- Leads the current out of a vacuum switch's cast epoxy pole to an outside cable: 13.9 A, and 10 kA for 0.17 s in a fault.
- Datum, in mm: the point on the switch's upright axis where the conductor's inner axis starts.
- Inner end: a copper ring of 50 outside diameter has a round socket for it, 12 in diameter, rising outward at 15°. The socket's shoulder is 17 from the datum.
- Outer end: the cable's lug seats 208.5 out and 231.5 up, on an axis that leans 17° outward from upright. Lug, spring washer and M12 nut need 20 beyond the seat; a second M12 nut, 10.8 high, forms the seat.
- Epoxy is cast round the conductor, and ends 41 short of the lug's seat. Tightening the nuts must not turn the conductor in it.
- Outdoor cabinet, −40 to 55 °C.
- 600 a year.

The two end axes cross 150 mm out from the switch, so one bend of 58° joins them. I bend the conductor from 12 mm copper rod: one piece leaves only the joint at the ring buried in the epoxy, where nobody could reach it.

The socket and the M12 nuts set the diameter. The thread's root still has 76 mm², and 10 kA for 0.17 s warms that by only about 15 K.

The bend is also the anchor. A straight rod could turn in the resin when a nut is tightened; here the leg to the ring stands across the terminal's axis and can't follow. So no groove or knurl is needed.

Its radius is 30 mm on the centre line. That stretches the outside by 6/30 = 20%, which soft copper bears.

The thread is 34 mm long: 20 mm beyond the lug's seat, and 14 mm below it for the seat nut. It starts 27 mm clear of the epoxy, so no resin gets into it.

The model, in OpenSCAD:

```openscad
// Side conductor. z runs up the switch's axis and y outward; the datum is at z = RING_Z, 151 above the origin.

$fn = 96;

RING_Z = 151;
ARM_D = 12;
ARM_Y = 150;
ARM_RISE = 15;
ARM_LEAN = 17;
ARM_TIP = 200;
ARM_Z = RING_Z + ARM_Y * tan(ARM_RISE);
ARM_SOCKET = 17;
ARM_BEND = 30;
ARM_STUD = 20;
ARM_RUN = ARM_Y / cos(ARM_RISE);        // from the pole's axis to the elbow
ARM_TURN = 90 - ARM_RISE - ARM_LEAN;
BEND_RUN = ARM_BEND * tan(ARM_TURN / 2); // from the elbow's corner to the end of its bend
eps = 0.01;

// z runs up the side terminal
module elbow() {
    translate([0, ARM_Y, ARM_Z]) rotate([-ARM_LEAN, 0, 0]) children();
}

module arm_root() {
    translate([0, 0, RING_Z]) rotate([ARM_RISE - 90, 0, 0]) children();
}

// A round bar out of the pole and up the side terminal.
module side_arm(d, start, end) {
    arm_root()
        translate([0, 0, start])
            cylinder(d = d, h = ARM_RUN - BEND_RUN - start + eps);
    elbow() {
        translate([0, -ARM_BEND, BEND_RUN])
            rotate([0, -90, 0]) rotate([0, 0, 90])
                rotate_extrude(angle = ARM_TURN)
                    translate([ARM_BEND, 0]) circle(d = d);
        translate([0, 0, BEND_RUN - eps])
            cylinder(d = d, h = end - BEND_RUN + eps);
    }
}

module side_conductor() {
    side_arm(ARM_D, ARM_SOCKET, ARM_TIP + ARM_STUD);
}

side_conductor();
```
